- Closes a servo's gearbox and hangs it in its tray; 50,000 a year.
- Datum: output axis, joint plane; x along the body, z up.
- Case: eight-sided spigot, 37.3 x 17.3 x 1.7, centred at x 10, 0.8 O-ring round its foot.
- Ball bearing 13 x 3.5, foot at z 8.8: up to 420 N sideways.
- Knurled bushes 4.04 x 2.6, feet at z 8.8: x 11 (320 N) and x 20 (120 N).
- Shaft: 6 mm, 0.8 O-ring above the bearing; horn from z 14.
- Gears to clear: 16.9 across at x 0 to z 6; 14.7 at x 11 to z 8.6; 14.5 at x 20 to z 1.5.
- Four M2 thread-forming screws, 35.4 x 15.4 about x 10, reach z 4.4.
- Tray at z 0: four 4.5 mm holes, 48.6 x 10 about x 10, open to the ends, react 2.94 N m.
- Grease inside; dust, splashes outside.

A bearing load of 420 N on a seat about 13 x 3 mm is only 11 MPa. The bush at x 11 presses harder: 320 N on about 4 x 2 mm is 40 MPa. Moist PA6-GF30 breaks at about 100 MPa at room temperature, so glass-filled nylon will do, and one moulding can hold the seats, flanges and screw holes. PA6-GF30 also stands grease.

Everything opens along z: the main walls have 1° of draft outside, 0.5 to 1° inside. Side walls are about 1.2 to 2.2 mm, thinner only beside the O-ring and thicker beside the bearing. The bearing sits in a ring whose wall is 1.4 mm toward the bushes, but at the sides it runs into the side walls and is 3.3 mm thick. That can sink and pull the seat oval, so gauge the seat's roundness on the first mouldings and correct the core if need be. A 1.2 mm web joins the ring and the two bush bosses in a row. The seat is 12.95 mm for a light press, and its shoulder touches the outer ring only.

Stall torque puts about 2.94 / 0.0486 = 60 N on each flange. These are 2.1 mm thick, each with a triangular rib 2.6 mm high between its holes. The screw pilots are 1.7 mm and go 6.6 mm deep, so the tips never bottom.

CAD program (build123d, mm):

```python
"""Gear cover. Here x counts from the middle of the body, so the output axis lies at x = -10; z counts from the joint plane."""

from math import pi, radians, tan
from typing import NamedTuple
from build123d import *

body_l, body_w, corner_r = 40, 20, 1.5
cover_h = 13
draft, inner_draft, root_r = 1, 0.5, 0.4
lead_in = 0.3
output_x = -10
cover_l, flange_l, flange_t = 40.4, 54.4, 2.1
mount_d, mount_slot, mount_pitch = 4.5, 2.8, (48.6, 10)  # standard servo tray
rib_t, rib_h, rib_toe = 1.4, 2.6, 25.6
ledge_line = [(-20.4, 9.2), (-13.7, 12.6), (-3.5, 12.6), (20.4, 7.9)]  # top of the side walls, (x, z)
crown_line = [(-20.4, 9.5), (-13.9, cover_h), (16.1, cover_h), (19.3, 7)]
crown_l, crown_w = 40, 18.4
turret_d, turret_top, turret_slope, turret_r = 14, 13.9, 31, 0.4
label_l, label_w, label_r, label_x, label_depth = 11, 15, 0.5, 9.5, 0.15
dimple_d, dimple_x, dimple_depth = 2.6, 5.7, 0.4


class Gear(NamedTuple):
    module: float
    teeth: int
    shift: float
    topping: float = 0  # taken off the tip diameter
    backlash: float = 0.015

    @property
    def tip_d(self):
        return round(self.module * (self.teeth + 2 + 2 * self.shift) - self.topping, 2)

    @property
    def core_d(self):
        """The stock drill that just clears the roots."""
        return round(self.module * (self.teeth - 2.5 + 2 * self.shift) + 0.15, 1)


def centres(pinion, wheel):
    return pinion.module * (pinion.teeth + wheel.teeth) / 2


pinion_2, wheel_3 = Gear(0.4, 9, 0.5, 0.06, 0.01), Gear(0.4, 36, -0.5, 0.1, 0.01)  # wheel_3's tips pass close by the output shaft
pinion_3, output_wheel = Gear(0.5, 11, 0.5, 0.05, 0.01), Gear(0.5, 33, -0.5, 0.1, 0.01)
centre_x = output_x + centres(pinion_3, output_wheel)
far_x = centre_x + centres(pinion_2, wheel_3)
bush_d = 4
bush_l = 2.6
bush_z = 8.8
spline_z = 13.3
bearing_d = 13
bearing_w = 3.5
upper_bearing_z = 8.8
cover_seat_d = bearing_d - 0.05
relief_d, relief_h = 11.4, 0.2  # a seat's shoulder touches the outer ring only
spigot_half = 8.65
spigot_play = 0.06
corner_inset = 3.7  # all eight-sided outlines have the same corner centres
gland_w = 0.6
gland_h = 1
gland_chamfer = 0.15
screw_pitch = (35.4, 15.4)
screw_pilot = 1.7
pilot_depth = 6.6
gear_room_h, crown_room_half, boss_z, boss_wall, boss_end = 6.7, 7.7, 9, 1.4, -7.5
ceiling_line = [(boss_end, bush_z + bush_l), (15.3, bush_z + bush_l), (17.9, 6.5)]
web_t = 1.2
seal_gland_d = 7.3
shaft_hole = 6.2


def octagon_corners(half, end=-output_x):
    """The outline that the case joints and rooms share: half wide, closing round the output axis and round x = end."""
    side = half * tan(pi / 8)
    right = [(end + side, -half), (end + half, -side), (end + half, side), (end + side, half)]
    return right + [(output_x - side, half), (output_x - half, side), (output_x - half, -side), (output_x - side, -half)]


def octagon_radius(half):
    return half - corner_inset


def octagon(half, z=0, end=-output_x):
    with BuildSketch(Plane.XY.offset(z)) as outline:
        Polygon(*octagon_corners(half, end), align=None)
        fillet(outline.vertices(), octagon_radius(half))
    return outline.sketch


def drafted_octagon(half, z, height, angle):
    """The two ends of an eight-sided room that narrows by its draft."""
    return [octagon(half, z), octagon(half - abs(height) * tan(radians(angle)), z + height)]


def gland(z, way):
    """The room of a case gasket, with its lead-in, from the joint at z upward (+1) or downward (-1)."""
    half = spigot_half + gland_w
    with BuildPart() as room:
        loft([octagon(half + gland_chamfer, z), octagon(half, z + way * gland_chamfer), octagon(half, z + way * gland_h)], ruled=True)
    return room.part


def side_view(line):
    """All that lies under a line of (x, z) points, down to the joint plane."""
    with BuildSketch(Plane.XZ) as view:
        Polygon((line[0][0], 0), (line[-1][0], 0), *reversed(line), align=None)
    return view.sketch


def half_section(points):
    """The section of a turned piece, from (diameter, z) points."""
    with BuildSketch(Plane.XZ) as section:
        Polygon(*[(d / 2, z) for d, z in points], align=None)
    return section.sketch


def make_cover_skin():
    """The gear cover's outside, still solid."""
    with BuildPart() as crown:
        extrude(side_view(crown_line), body_w / 2, both=True)
        with Locations((output_x, 0, gear_room_h)):
            rise = turret_top - gear_room_h
            Cone(turret_d / 2 + rise * tan(radians(turret_slope)), turret_d / 2, rise, align=(Align.CENTER, Align.CENTER, Align.MIN))
        fillet(crown.edges().sort_by(Axis.Z)[-1], turret_r)
        with BuildSketch():
            RectangleRounded(crown_l, crown_w, corner_r)
        extrude(amount=turret_top + 1, taper=draft, mode=Mode.INTERSECT)
    with BuildPart() as skin:
        with BuildSketch():
            RectangleRounded(cover_l, body_w, corner_r)
        extrude(amount=cover_h, taper=draft)
        extrude(side_view(ledge_line), body_w, both=True, mode=Mode.INTERSECT)
        add(crown.part)
        # Flanges, each with a rib and two open holes
        with BuildSketch():
            RectangleRounded(flange_l, body_w, corner_r)
            with GridLocations(*mount_pitch, 2, 2):
                Circle(mount_d / 2, mode=Mode.SUBTRACT)
            with GridLocations(flange_l, mount_pitch[1], 2, 2):
                Rectangle(flange_l - mount_pitch[0], mount_slot, mode=Mode.SUBTRACT)
        extrude(amount=flange_t, taper=draft)
        rib_root = body_l / 2
        ribs = [(-rib_toe, flange_t), (-rib_root, flange_t + rib_h), (rib_root, flange_t + rib_h), (rib_toe, flange_t)]
        extrude(side_view(ribs), rib_t / 2, both=True)
        # Label recess and its dimple
        with BuildSketch(Plane.XY.offset(cover_h)):
            with Locations((label_x, 0)):
                RectangleRounded(label_l, label_w, label_r)
        extrude(amount=-label_depth, mode=Mode.SUBTRACT)
        with Locations((dimple_x, 0, cover_h)):
            Hole(dimple_d / 2, dimple_depth)
    return skin.part


with BuildPart() as crown_room:
    loft(drafted_octagon(crown_room_half, gear_room_h, cover_h - gear_room_h, draft))
    extrude(side_view([(-body_l / 2, boss_z), (boss_end - lead_in, boss_z), *ceiling_line]), body_w, both=True, mode=Mode.INTERSECT)
    # Bosses for the upper bearing and the pin bushes, and the web that ties them
    with BuildSketch(Plane.XY.offset(boss_z)):
        with Locations((output_x, 0)):
            Circle(bearing_d / 2 + boss_wall)
        with Locations((centre_x, 0), (far_x, 0)):
            Circle(bush_d / 2 + web_t)
        with Locations(((output_x + far_x) / 2, 0)):
            Rectangle(far_x - output_x, web_t)
    extrude(amount=cover_h - boss_z, taper=-inner_draft, mode=Mode.SUBTRACT)
with BuildPart() as cover:
    add(make_cover_skin())
    add(gland(0, 1), mode=Mode.SUBTRACT)
    loft(drafted_octagon(spigot_half + spigot_play, 0, gear_room_h, inner_draft), mode=Mode.SUBTRACT)
    fillet(cover.edges(Select.LAST).group_by(Axis.Z)[-1], root_r)
    add(crown_room.part, mode=Mode.SUBTRACT)
    # Bearing seat, seal gland and shaft hole
    seat_top = upper_bearing_z + bearing_w
    steps = [(0, boss_z), (bearing_d + 2 * lead_in, boss_z), (cover_seat_d, boss_z + lead_in), (cover_seat_d, seat_top), (relief_d, seat_top),
             (relief_d - 2 * relief_h, seat_top + relief_h), (seal_gland_d + gland_chamfer, seat_top + relief_h), (seal_gland_d, seat_top + relief_h + gland_chamfer),
             (seal_gland_d, spline_z), (shaft_hole, spline_z), (shaft_hole, turret_top), (0, turret_top)]
    revolve(Pos(output_x, 0) * half_section(steps), Axis((output_x, 0, 0), (0, 0, 1)), mode=Mode.SUBTRACT)
    with Locations(Plane((0, 0, boss_z), (1, 0, 0), (0, 0, -1))):
        with Locations((centre_x, 0), (far_x, 0)):
            CounterSinkHole(bush_d / 2, bush_d / 2 + lead_in, bush_z + bush_l - boss_z, 90)
    # Pilot holes in which the case screws form their thread
    with BuildSketch():
        with GridLocations(*screw_pitch, 2, 2):
            Circle(screw_pilot / 2)
    extrude(amount=pilot_depth, mode=Mode.SUBTRACT)

result = cover.part
```
